Finger and thumb twirl a small divider by this piece. It stands on the back of a curved spring band, 0.635 mm thick, with a 2.2 mm hole. Take the band's outer face as zero.

Inside the band lies a round steel bar, 4.4 mm in diameter, square to the handle. A 2.0 mm hole runs right through the bar in line with the band's hole, and its far side has a 90° countersink, 3.2 mm wide at the crest, 5.0 mm from zero. The handle must clamp band and bar together for good, and must not turn in them.

It carries a 15 N push and pulls of about 45 N. The whole tool may be 155 mm long, and the points are 121.7 mm from zero, so there is room for about 33 mm. Hands will be oily. We build 4,000 a year, with a hand press for assembly.

Since the joint must be permanent and made on a hand press, the handle is its own rivet. I turn it from C10C, which is soft enough to peen and has no lead to make the head crack.

The grip is 5 mm across and 15.5 mm long, diamond-knurled for oily fingers, and uses less than half the room. Its square shoulder bears on the band. The stem is 2.1 mm with a straight knurl, so it passes the band's 2.2 mm hole and bites in the bar's 2.0 mm hole, which stops it turning.

Beyond the knurl the tail is upset until it fills the hole and the countersink, with a domed head 3 mm across, 1.5 times the hole. Shoulder and head then pinch band and bar between them. A pull of 45 N on the 2 mm section is only about 14 MPa.

The part in FreeCAD (millimetres):

```python
"""Handle. The shoulder is at z = 0; the stem's knurl keys it in the retainer, and its peened tail fills hole and countersink."""

from math import asin, cos, pi, radians, sin, tan

import FreeCAD as App
import Part
from FreeCAD import Vector

CHAMFER = 0.3
KNURL_H, KNURL_ANGLE = 0.2, 30
BOW_T = 0.635
HANDLE_D, HANDLE_L, HANDLE_TEETH = 5, 15.5, 18
RETAINER_D = 4.4
STEM_D = 2.1
STEM_L = 3.5
STEM_TEETH = 12
STEM_HOLE = 2
PEEN_D, PEEN_SUNK, PEEN_DOME = 3.2, 0.1, 0.5  # a countersink wide enough to seat a head of 1.5 d all round on the round bar
PEEN_RIM = BOW_T + RETAINER_D - PEEN_SUNK

Z_AXIS = Vector(0, 0, 1)


def knurl(d, length, teeth):
    """The diamonds of a knurl of diameter d, from z = 0 up."""
    pitch = pi * d / teeth
    rows = round(2 * length * tan(radians(KNURL_ANGLE)) / pitch)
    step = length / rows

    def outline(x, size):
        y, z = size * pitch / 2, size * step
        return Part.makePolygon([Vector(x, y, 0), Vector(x, 0, z), Vector(x, -y, 0), Vector(x, 0, -z), Vector(x, y, 0)])

    diamond = Part.makeLoft([outline(d / 2 - 1.2 * KNURL_H, 0.9), outline(d / 2, 0.2)], True, True)
    return Part.makeCompound([
        diamond.rotated(Vector(), Z_AXIS, (tooth + row / 2) * 360 / teeth).translated(Vector(0, 0, row * step))
        for row in range(1, rows)
        for tooth in range(teeth)
    ])


def straight_knurl(d, length, teeth):
    """The grooves of a straight knurl of diameter d, from z = 0 up."""
    r, h = d / 2, KNURL_H / 2
    outline = Part.makePolygon([Vector(r + h, 0, 0), Vector(r, h, 0), Vector(r - h, 0, 0), Vector(r, -h, 0), Vector(r + h, 0, 0)])
    groove = Part.Face(outline).extrude(Vector(0, 0, length))
    return Part.makeCompound([groove.rotated(Vector(), Z_AXIS, tooth * 360 / teeth) for tooth in range(teeth)])


hole, head = STEM_HOLE / 2, PEEN_D / 2 - PEEN_SUNK
crown = Vector(0, 0, PEEN_RIM + PEEN_DOME)
dome_r = (head**2 + PEEN_DOME**2) / (2 * PEEN_DOME)
dome_a = asin(head / dome_r) / 2

grip = Part.makeCylinder(HANDLE_D / 2 - KNURL_H, HANDLE_L, Vector(0, 0, -HANDLE_L))
grip = grip.makeChamfer(CHAMFER - KNURL_H, [e for e in grip.Edges if e.isClosed()])

stem = Part.makeCylinder(STEM_D / 2, STEM_L)
top_edges = [e for e in stem.Edges if e.isClosed() and e.CenterOfMass.z > STEM_L / 2]
stem = stem.makeChamfer((STEM_D - STEM_HOLE) / 2, top_edges)
grooves = straight_knurl(STEM_D, STEM_L, STEM_TEETH).translated(Vector(0, 0, BOW_T))
stem = stem.cut(grooves.Solids)

rim = Vector(head, 0, PEEN_RIM)
sides = Part.makePolygon([
    crown,
    Vector(0, 0, STEM_L),
    Vector(hole, 0, STEM_L),
    Vector(hole, 0, PEEN_RIM - (head - hole)),
    rim,
])
dome = Part.Arc(rim, Vector(dome_r * sin(dome_a), 0, crown.z - dome_r * (1 - cos(dome_a))), crown).toShape()
peen = Part.Face(Part.Wire(sides.Edges + [dome])).revolve(Vector(), Z_AXIS, 360)

diamonds = knurl(HANDLE_D, HANDLE_L - CHAMFER, HANDLE_TEETH).translated(Vector(0, 0, CHAMFER / 2 - HANDLE_L))

result = grip.multiFuse([stem, peen] + diamonds.Solids).removeSplitter()
Part.show(result)
```
